Just behind the drone's large belly hatch the fuselage skins lose their stiffness. This frame keeps them in shape there.

Datum: the centre line, at the height of the seam between upper and lower skin.

- Skins: their inside is about 100 to each side at the seam and 72 above and below it, rounded as the hull's loft gives.
- Seam strips: 24 high and 0.5 thick, centred on the seam against the skin on both sides.
- Longerons: one per side, 12 wide and 3 thick, lying flat at seam height against the strip. They run through unbroken.
- Cables for the tail and radios pass through the middle, within 60 of the centre line.
- Load: one of two people lifts the aircraft here, 70 N.
- Inside the fuselage, damp possible.

Light weight matters. 40 needed a year.

A ring does this job: the skins need support at their edge, and the middle has to stay open for cables. It is laser-cut from 3 mm plywood, which needs no tool and glues well to the skins, and it is varnished against damp.

The outline stands a glue line inside the skins. Shallow notches 24.6 high clear the seam strips, and slots 3.3 high take the longerons.

The opening is an oval of about 152 × 116. It leaves some 13.5 of band at top and bottom. At the sides the band is wider, because the longeron's slot cuts 12 into it; about 11 remain inside the slot. Taken as a ring of 80 radius squeezed by 70 N, the top sees 0.32 × 70 × 80 / 91 = 20 MPa and the section beside the slot 0.18 × 70 × 80 / 57 = 18 MPa. The two are evenly used, and birch plywood bears that.

The model, in CadQuery:

```python
"""Hatch frame."""

import math
import cadquery as cq

PLY = 3
BOND = 0.15  # glue line inside a skin
PLAY = 0.3  # room for glue and scatter in a laser-cut slot
NOSE_Y, CAP_Y, END_Y = -756, -700, 752
HULL_WALL = 1.3
HULL_ROWS = [  # y, half width, height, depth, fullness above and below
    (NOSE_Y, 0, 0, 0, 2, 2.6), (-740, 30, 9, 32, 2, 2.6), (CAP_Y, 56, 19, 50, 2, 2.6), (-650, 75, 33, 58, 2, 2.6), (-550, 97, 61, 68, 2.2, 2.6),
    (-400, 109, 88, 79, 2.6, 2.6), (-230, 112, 97, 84, 2.8, 2.6), (-50, 110, 92, 84, 2.5, 2.6), (150, 104, 78, 77, 2.2, 2.5),
    (330, 94, 65, 65, 2.1, 2.4), (520, 77, 55, 49, 2.1, 2.3), (680, 54, 47, 31, 2.1, 2.1), (END_Y, 39, 43, 22, 2.2, 2)]
HULL_LEAN = {1: 0.12, -1: 0.07}  # the sides lean in from the chine: its crease, and the draft
HATCH_FRAME_Y = 216
FRAME_BAND = 15
LONGERON_W = 12
STRIP_H = 24
STRIP_T = 0.5


def fair(rows):
    """The smooth curve through a table: a function from its first column to the others."""
    at, *columns = zip(*rows)
    steps = [b - a for a, b in zip(at, at[1:])]
    bends = [[0] * len(at) for _ in columns]
    for v, m in zip(columns, bends):
        for k in [*range(1, len(at) - 1)] * 40:
            kink = (v[k + 1] - v[k]) / steps[k] - (v[k] - v[k - 1]) / steps[k - 1]
            m[k] = (6 * kink - steps[k - 1] * m[k - 1] - steps[k] * m[k + 1]) / (2 * (steps[k - 1] + steps[k]))

    def curve(t):
        k = min(max(sum(a <= t for a in at) - 1, 0), len(steps) - 1)
        b = (t - at[k]) / steps[k]
        a = 1 - b
        return [a * v[k] + b * v[k + 1] + ((a ** 3 - a) * m[k] + (b ** 3 - b) * m[k + 1]) * steps[k] ** 2 / 6 for v, m in zip(columns, bends)]
    return curve


def spread(first, last, count):
    return [first + (last - first) * k / count for k in range(count + 1)]


def halve(low, high, too_far):
    """Where too_far turns true between low and high."""
    for _ in range(30):
        low, high = (low, (low + high) / 2) if too_far((low + high) / 2) else ((low + high) / 2, high)
    return low


def curve(points):
    return cq.Edge.makeSpline([cq.Vector(*p) for p in points], parameters=list(range(len(points))))


def closed(*runs):
    """A wire of curves through each run of points, with straight lines from one run to the next."""
    edges = [curve(run) for run in runs if len(run) > 1]
    edges += [cq.Edge.makeLine(cq.Vector(*a[-1]), cq.Vector(*b[0])) for a, b in zip(runs, [*runs[1:], runs[0]]) if math.dist(a[-1], b[0]) > 1e-6]
    return cq.Wire.assembleEdges(edges)


hull_size = fair([(math.sqrt(y - NOSE_Y), *sizes) for y, *sizes in HULL_ROWS])


def hull_surface(y, turn, side):
    width, height, depth, above, below = hull_size(math.sqrt(y - NOSE_Y))
    high, n = (height, above) if side > 0 else (depth, below)
    c, s = math.cos(turn), math.sin(turn)
    r = (abs(c) ** n + abs(s) ** n) ** (-1 / n)
    return (width - HULL_LEAN[side] * min(high, width) * r * s) * r * c, side * high * r * s


def hull_point(y, turn, side, inset=0):
    """On the upper (side 1) or lower (-1) shell, turn radians from the port chine, inset under its surface."""
    x, z = hull_surface(y, turn, side)
    if not inset:
        return x, y, z
    (x1, z1), (x2, z2) = hull_surface(y, turn + 1e-4, side), hull_surface(y + 0.01, turn, side)
    run = math.hypot(x1 - x, z1 - z)
    nx, nz = side * (z1 - z) / run, side * (x - x1) / run
    step = inset * math.hypot(1, ((x2 - x) * nx + (z2 - z) * nz) / 0.01)
    return (x - step / nx, y, 0) if abs(z) < 1e-9 else (x - step * nx, y, z - step * nz)


def hull_arc(y, side, inset=0):
    return [hull_point(y, turn, side, inset) for turn in spread(0, math.pi, 24)]


def hull_width(y, z, inset=0):
    side = 1 if z >= 0 else -1
    return hull_point(y, halve(0, math.pi / 2, lambda a: abs(hull_point(y, a, side, inset)[2]) > abs(z)), side, inset)[0]


INSIDE = HULL_WALL + BOND
IN_STRIP = INSIDE + STRIP_T + BOND


def hull_section(front, rear, inset):
    """What fits inside the hull from front to rear, as a flat outline."""
    halves = [[min((a[0], a[2]), (b[0], b[2]), key=lambda p: math.hypot(*p)) for a, b in zip(hull_arc(front, side, inset), hull_arc(rear, side, inset))] for side in (1, -1)]
    return cq.Face.makeFromWires(closed(halves[0], halves[1][::-1]))


def longeron_edge(y):
    return hull_width(y, PLY / 2, IN_STRIP)


y = HATCH_FRAME_Y

width, up, down, *_ = hull_size(math.sqrt(y - NOSE_Y))
band = cq.Face.makeFromWires(cq.Workplane("XY").rect(300, STRIP_H + 2 * PLAY).val())
strips = band.cut(hull_section(y - PLY / 2, y + PLY / 2, IN_STRIP))
slot_x = min(longeron_edge(y + k * PLY / 2) for k in (-1, 1)) - LONGERON_W - 0.1 + 15

outline = (
    cq.Sketch()
    .face(hull_section(y - PLY / 2, y + PLY / 2, INSIDE))
    .face(strips, mode="s")
    .push([(-slot_x, 0), (slot_x, 0)])
    .rect(30, PLY + PLAY, mode="s")
    .reset()
    .push([(0, (up - down) / 2)])
    .ellipse(width - FRAME_BAND - 10, (up + down) / 2 - FRAME_BAND, mode="s")
    .reset()
)

result = cq.Workplane("XY").workplane(offset=-PLY / 2).placeSketch(outline).extrude(PLY)
```
